A cross pin turns the lift of a rod into the opposed motion of two gripper jaws. It is fixed in the rod's head, and each end slides in a slanted slot of one jaw.

Datum: the middle of the rod's head, on the pin's axis.

- The head is 3.95 mm thick, with a 4 mm ground eye.
- The slots are 3.25 mm wide and start 1.995 mm to each side. Their floors lie at 5.395 mm, with 0.5 mm corner radii.
- One slot leans 45° to the left and the other 45° to the right, so they stand square to each other.
- Each end presses its slot with up to 178 N, first one way and then the other, sliding on grease.
- The pin may not turn or creep in the head.
- 2,000 pins a year.

Sliding under 178 N on hardened slots calls for a hard, ground surface, so the pin is bearing steel 100Cr6, turned, flatted, hardened and ground.

The middle is 4.015 mm in diameter, a 0.015 mm press fit in the eye. Round ends would touch the slots along a line only. Each end therefore has two flats 3.22 mm apart, which leaves 0.03 mm of play. The flats of one end stand square to those of the other, as the slots do.

About 2.2 × 2.5 mm of each flat bears, so the pressure is 32 MPa. The load acts 1.3 mm from the head's face, and bending of the lug at that face is about 45 MPa.

The overall length of 10.4 mm stops 0.2 mm short of each slot floor. A 1 mm taper on the tips clears the corner radii and helps the jaws on.

CAD program (FreeCAD, mm):

```python
"""Hook pin. A lug at each end; the flats of one stand square to those of the other.

Drawn upright about the datum, with its axis along Z; in the head it lies across the rod, with its flats at 45 degrees to it.
"""

import FreeCAD as App
import Part
from FreeCAD import Vector

EDGE = 0.2  # broken edges
PIN_D, PIN_L = 4.015, 10.4  # pressed into the eye
LUG_D, LUG_AF, LUG_L, LUG_LEAD = 3.9, 3.22, 3.3, 1  # the lead-in runs out inside the flats, and clears the corner radii at the slot's floor

end, seat, r = PIN_L / 2, PIN_L / 2 - LUG_L, LUG_D / 2
half = [(0, end), (r - LUG_LEAD, end), (r, end - LUG_LEAD), (r, seat + EDGE), (PIN_D / 2, seat - EDGE)]
outline = half + [(x, -z) for x, z in reversed(half)]
profile = Part.makePolygon([Vector(x, 0, z) for x, z in outline + outline[:1]])
pin = Part.Face(profile).revolve(Vector(0, 0, 0), Vector(0, 0, 1), 360)

off = (LUG_AF + PIN_D) / 2
cuts = []
for x, y, z in [(off, 0, seat), (-off, 0, seat), (0, off, -end), (0, -off, -end)]:
    cuts.append(Part.makeBox(PIN_D, PIN_D, LUG_L, Vector(x - PIN_D / 2, y - PIN_D / 2, z)))

result = pin.cut(cuts).removeSplitter()
Part.show(result)
```
